Between matches the driver swaps the battery from underneath, so it should come out on its own door in the robot's 3 mm floor. You're designing that door, 120 a year.

With x from the centreline and y from the front wall: the opening runs from x -13 to 13 and y 29 to 105, and behind y 87 it widens to x 25, so a hand can reach the plug. Its corners have a 2 mm radius. Two fixed ledges lie on top of the floor and reach over the opening, with M3 threads at (0, 34) and (-8, 100).

The pack is 19 wide, 50 long and weighs 31 g. It lies lengthwise with its middle at y 65, on a foam pad, and is tied down by a hook-and-loop strap 10 wide and 1 thick.

The arena floor is only 5.5 mm below, with joints up to 3 mm high, so nothing hard may stick out.

It fills a hole in a 3 mm floor and must lie flush on both faces, so it is 3 mm sheet too: birch plywood with the face grain along y, cut by laser to the opening's outline less 0.2 mm all round. It drops out by hand without rattling much.

Two M3 screws pull it up against the ledges, one near each end. Their holes are 3.4 mm and countersunk to 6.7 mm from below, so the heads end flush with the underside.

The strap goes round pack and hatch together. A notch 12 mm long in each edge narrows the hatch to 19 mm there, the width of the pack, so the strap runs straight down its sides and can't slide along. Under the hatch it stands out by its own 1 mm. That leaves 4.5 mm to the arena floor, and it is soft.

The outline's wider rear corner drops away with the rest, which frees the plug. The pack's weight alone needs no ribs. A 100 N blow from below at the middle is what settles the material, since the pack lies right behind. It gives up to 100 × 66 / 4 / 28.5 = 58 MPa. MDF like the floor's bears about 40 MPa, so the stress would be some 45% too high and could break it. Birch plywood bears about 65 MPa along its face grain, some 12% more than the blow gives, and weighs much the same. Cut with the grain across, it would be far weaker, so the grain's direction belongs on the cutting order.

The model, in CadQuery:

```python
"""Battery hatch."""

import cadquery as cq

T = 3  # birch plywood, face grain along y
SLIDE = 0.4  # play of the hatch across its opening, half on each side
CORNER = 4  # the outline's corners take half of it as their radius
M3_FREE = 3.4  # for a screw that must find the thread in its ledge
SINK_D = 6.7
HATCH_W, HATCH_Y = 26, (29, 105)
HATCH_BAY = (25, 87)  # x and y of the corner that opens under the battery's plug
HATCH_EDGE = 5  # from a screw to the edge
HATCH_SCREWS = [(0, HATCH_Y[0] + HATCH_EDGE, 0), (HATCH_EDGE - HATCH_W / 2, HATCH_Y[1] - HATCH_EDGE, -90)]  # x, y, turn of the ledge
PACK = (19, 50, 18)  # width, length, height; the opening has 3.5 to spare on each side, and room for the leads at its rear end
PACK_Y = 65
STRAP_W = 10
SIDES = (-1, 1)  # right, left


def both(x, y):
    return [(side * x, y) for side in SIDES]


def hatch_outline(ease=0):
    """The opening in the floor, or the hatch that lies in it with that ease all round."""
    side, front, rear = HATCH_W / 2 - ease, HATCH_Y[0] + ease, HATCH_Y[1] - ease
    bay_x, bay_y = HATCH_BAY[0] - ease, HATCH_BAY[1] + ease
    return (
        cq.Sketch()
        .polygon([(-side, front), (side, front), (side, bay_y), (bay_x, bay_y), (bay_x, rear), (-side, rear), (-side, front)])
        .vertices()
        .fillet(CORNER / 2)
        .reset()
    )


strap_notches = (
    cq.Workplane("XY")
    .pushPoints(both(HATCH_W / 2, PACK_Y))
    .rect(HATCH_W - PACK[0], STRAP_W + 2)
    .extrude(T)
)

hatch = (
    cq.Workplane("XY")
    .placeSketch(hatch_outline(SLIDE / 2))
    .extrude(T)
    .cut(strap_notches)  # for the strap
    .faces("<Z")
    .workplane(origin=(0, 0, 0))
    .pushPoints([(x, -y) for x, y, _ in HATCH_SCREWS])  # y runs backwards when seen from below
    .cskHole(M3_FREE, SINK_D, 90)
)

result = hatch
```
